The lid of a drone's slide-in battery pack closes the tray and locks the pack in the aircraft. Datum: the tray's rim, distances back from its front edge, in mm.

- Tray: 48.5 x 22.5, 11.85 deep. Six ears, 7 long, stand on its sides at 14.8, 26.8 and 38.8, over windows 4.2 long and 1.1 deep. Two openings run up to the rim: one 6.6 wide in the middle of the front, for a socket whose top is 0.6 below the rim, and one 0.9 to 4.1 back in the left side, for a charging port that needs the room from 1.35 below the rim.
- Cell: 20 wide, its long edges rounded to 2, top 0.95 below the rim, or 0.85 on its tape. It warms up and may swell.
- An upright board, 3.8 to 4.6 back, needs its top edge held. Its charging lamp is 2.9 back, 3.95 left of centre.
- Aircraft: a bay with its floor 12.0 below the rim and its roof 4.9 above. Two rails, 9.3 either side of the centre, come down to 1.2 above the rim. The tail wall, 45.1 to 46.4 back, has a gate 10.8 wide and 3.2 high above the rim.
- The pack slides out rearward, released by one finger with 2 to 5 N, and must go in only one way up.
- 200,000 a year.

Closing, locking and keying all go into one ABS moulding 1.0 mm thick, with no metal spring or screw.

Six lugs snap under the tray's ears. They are 1.0 mm deep, and their inner faces lean away from the cell in case it swells.

The latch is a tongue 10 mm wide, 1.6 mm thick and 21.2 mm long, rising at 5.2°. Its barb stands 0.8 mm above the gate's edge, behind the tail wall. Freeing it takes about 1.5 mm at the tip; at 3EI/L³ = 2.4 N/mm that is 3.6 N. The tongue meets the tray's rim after about 2 mm, so it can't be overbent.

Two ribs 1.3 mm high pass through the gate. Upside down they meet the bay's floor, so the pack won't enter. Low ribs underneath hold the board's edge. Two tabs fill the tray's openings above the socket and the charging port. Slots 1.2 and 1.3 mm wide let warmth out, and a 1.6 mm hole shows the charging lamp.

The model, in CadQuery:

```python
"""Pack lid. Six lugs snap under the tray's ears. The latch is pressed down at its tip, and stops on the tray's rim.

x points forward, y left and z up, from the aircraft's origin: the tray's rim is at z = 16.2 and its front edge at x = 13.8.
"""

import math
import cadquery as cq

SIDES = (1, -1)  # left, right
WALL = 1.0
FLOOR_Z = 4.2
BAY_TOP = 17.4
TAIL_X = -32.6
BAY_HALF = 11.4
PACK_Z = FLOOR_Z + 0.15
PACK_TOP = BAY_TOP - 0.2
PACK_HALF = BAY_HALF - 0.15
PACK_WALL = 0.9
PACK_REAR = -34.7
PACK_FRONT = 13.8
PACK_BOARD_X, PACK_BOARD = 9.2, (20.2, 10.8)
SNAPS, SNAP_EAR, SNAP_LUG, SNAP_BARB, SNAP_DEPTH = (-25, -13, -1), 7.0, 4.0, 0.45, 1.0  # x of the lid's lugs, lengths of ear and lug
SNAP_LEAD, SNAP_RELIEF = 0.5, 0.5  # a lug's lead-in, and how far its inner face leans away from the swollen pouch
LATCH_ROOT, LATCH_TIP, LATCH_HALF, LATCH_T, LATCH_RISE = -17.0, -38.2, 5.0, 1.6, 5.2  # it rises by so many degrees, and frees the pack at 3.6 N
LATCH_X, LATCH_BARB, LATCH_GAP = TAIL_X + 1.45, 0.8, 0.15  # the barb stands behind the frame's tail wall
KEY_W, KEY_H = 1.2, 1.3  # two ribs on the lid let the pack in only one way up
PLUG_Z = 14.0
PLUG_BODY = (3.5, 6.4, 3.2)
BOARD_T = 0.8
CHARGE_LED = (3.95, 3.9)


def tan(angle):
    return math.tan(math.radians(angle))


def plan(z, inset):
    """The lid's outline at height z, its edges moved inward by inset."""
    return (
        cq.Sketch()
        .rect(PACK_FRONT - PACK_REAR - 2 * inset, 2 * (PACK_HALF - inset))
        .vertices()
        .fillet(0.6 - inset)
        .moved(cq.Location((0, 0, z)))
    )


def block(x0, x1, y0, y1, z0, z1):
    return cq.Workplane("XY", origin=(x0, y0, z0)).box(x1 - x0, y1 - y0, z1 - z0, centered=False)


def across(corners, y0, y1):
    """A side view (x, z) extruded from y0 to y1."""
    return cq.Workplane("XZ", origin=(0, y1, 0)).polyline(corners).close().extrude(y1 - y0)


def along(corners, x0, x1):
    """An end view (y, z) extruded from x0 to x1."""
    return cq.Workplane("YZ", origin=(x0, 0, 0)).polyline(corners).close().extrude(x1 - x0)


def latch_z(x):
    """The underside of the pack's latch."""
    return PACK_TOP - WALL + (LATCH_ROOT - x) * tan(LATCH_RISE)


def back(x):
    return latch_z(x) + LATCH_T


LINTEL_Z = latch_z(TAIL_X) + LATCH_T + LATCH_GAP
PACK_RIM = PACK_TOP - WALL
PACK_MID = PACK_Z + PACK_WALL + PACK_BOARD[1] / 2
PACK_SLOTS, PACK_SLOT = [(x, s * 7.7) for x in SNAPS for s in SIDES], (7, 1.2)  # cooling slots
CHARGER_VENTS = [(PACK_FRONT - 1.9, y) for y in (-6.5, -0.4)]
USB_X = (PACK_BOARD_X + BOARD_T - 0.3, PACK_BOARD_X + BOARD_T + 2.9)
USB_HALF = 4.2  # clears a micro USB B receptacle; the bay covers it, so the pack is taken out to charge

inner, tip = PACK_HALF - PACK_WALL, PACK_RIM - SNAP_DEPTH
lug = [(inner - PACK_WALL, PACK_RIM), (inner + SNAP_BARB, PACK_RIM), (inner + SNAP_BARB, tip + SNAP_LEAD), (inner + SNAP_BARB - SNAP_LEAD, tip), (inner - PACK_WALL + SNAP_RELIEF, tip)]
barb = [(LATCH_X, back(LATCH_X)), (LATCH_X, LINTEL_Z + LATCH_BARB), (LATCH_X + 0.5, LINTEL_Z + LATCH_BARB), (LATCH_X + 3, back(LATCH_X + 3))]
ridge = [(LATCH_TIP, latch_z(LATCH_TIP)), (LATCH_TIP, back(LATCH_TIP) + 0.6), (LATCH_TIP + 0.9, back(LATCH_TIP) + 0.6), (LATCH_TIP + 1.3, back(LATCH_TIP + 1.3))]
root = [(LATCH_ROOT, back(LATCH_ROOT)), (LATCH_ROOT + 1.5, back(LATCH_ROOT)), (LATCH_ROOT + 4, PACK_TOP - 0.1), (LATCH_ROOT + 4, PACK_RIM), (LATCH_ROOT, PACK_RIM)]

lid = (
    cq.Workplane("XY", origin=((PACK_REAR + PACK_FRONT) / 2, 0, 0))
    .placeSketch(plan(PACK_RIM, 0), plan(PACK_TOP - 0.3, 0.02), plan(PACK_TOP, 0.3))
    .loft(ruled=True)
)
lid = lid.cut(block(PACK_REAR - 1, LATCH_ROOT, -LATCH_HALF - 1, LATCH_HALF + 1, PACK_RIM, PACK_TOP))
latch = across([*ridge, *barb, *root], -LATCH_HALF, LATCH_HALF)
lid = lid.union(latch.faces(">Z").edges("|Y").fillet(0.3))

for s in SIDES:
    y0, y1 = sorted((s * (LATCH_HALF - KEY_W), s * LATCH_HALF))
    key = block(LATCH_ROOT, PACK_BOARD_X, y0, y1, PACK_TOP - 0.1, PACK_TOP + KEY_H)
    lid = lid.union(key.faces(">Z").edges("|Y").fillet(0.4))
    y0, y1 = sorted((s * (inner - 0.07), s * (PACK_HALF + 1)))
    for x in SNAPS:
        lid = lid.cut(block(x - SNAP_EAR / 2 - 0.1, x + SNAP_EAR / 2 + 0.1, y0, y1, PACK_RIM, PACK_TOP))
        lid = lid.union(along([(s * y, z) for y, z in lug], x - SNAP_LUG / 2, x + SNAP_LUG / 2))

for x, y in ((PACK_BOARD_X - 0.1 - WALL, 10), (PACK_BOARD_X + BOARD_T + 0.1, -4)):  # ribs either side of the board's top edge
    lid = lid.union(block(x, x + WALL, -10, y, PACK_RIM - 0.85, PACK_RIM))
lid = lid.union(block(USB_X[0] + 0.1, USB_X[1] - 0.1, inner - 0.07, PACK_HALF - 0.02, PACK_MID + USB_HALF, PACK_RIM))
lid = lid.union(block(PACK_FRONT - WALL, PACK_FRONT - 0.02, -PLUG_BODY[1] / 2, PLUG_BODY[1] / 2, PLUG_Z + PLUG_BODY[2] / 2 + 0.1, PACK_RIM))

rim = cq.Workplane("XY", origin=(0, 0, PACK_RIM))
lid = lid.cut(rim.pushPoints(PACK_SLOTS).rect(*PACK_SLOT).extrude(WALL))
lid = lid.cut(rim.pushPoints(CHARGER_VENTS).rect(1.3, 5).extrude(WALL))
lid = lid.cut(rim.center(PACK_BOARD_X + BOARD_T + 0.9, CHARGE_LED[0]).circle(1.6 / 2).extrude(WALL))  # the charging lamp shows here

result = lid
```
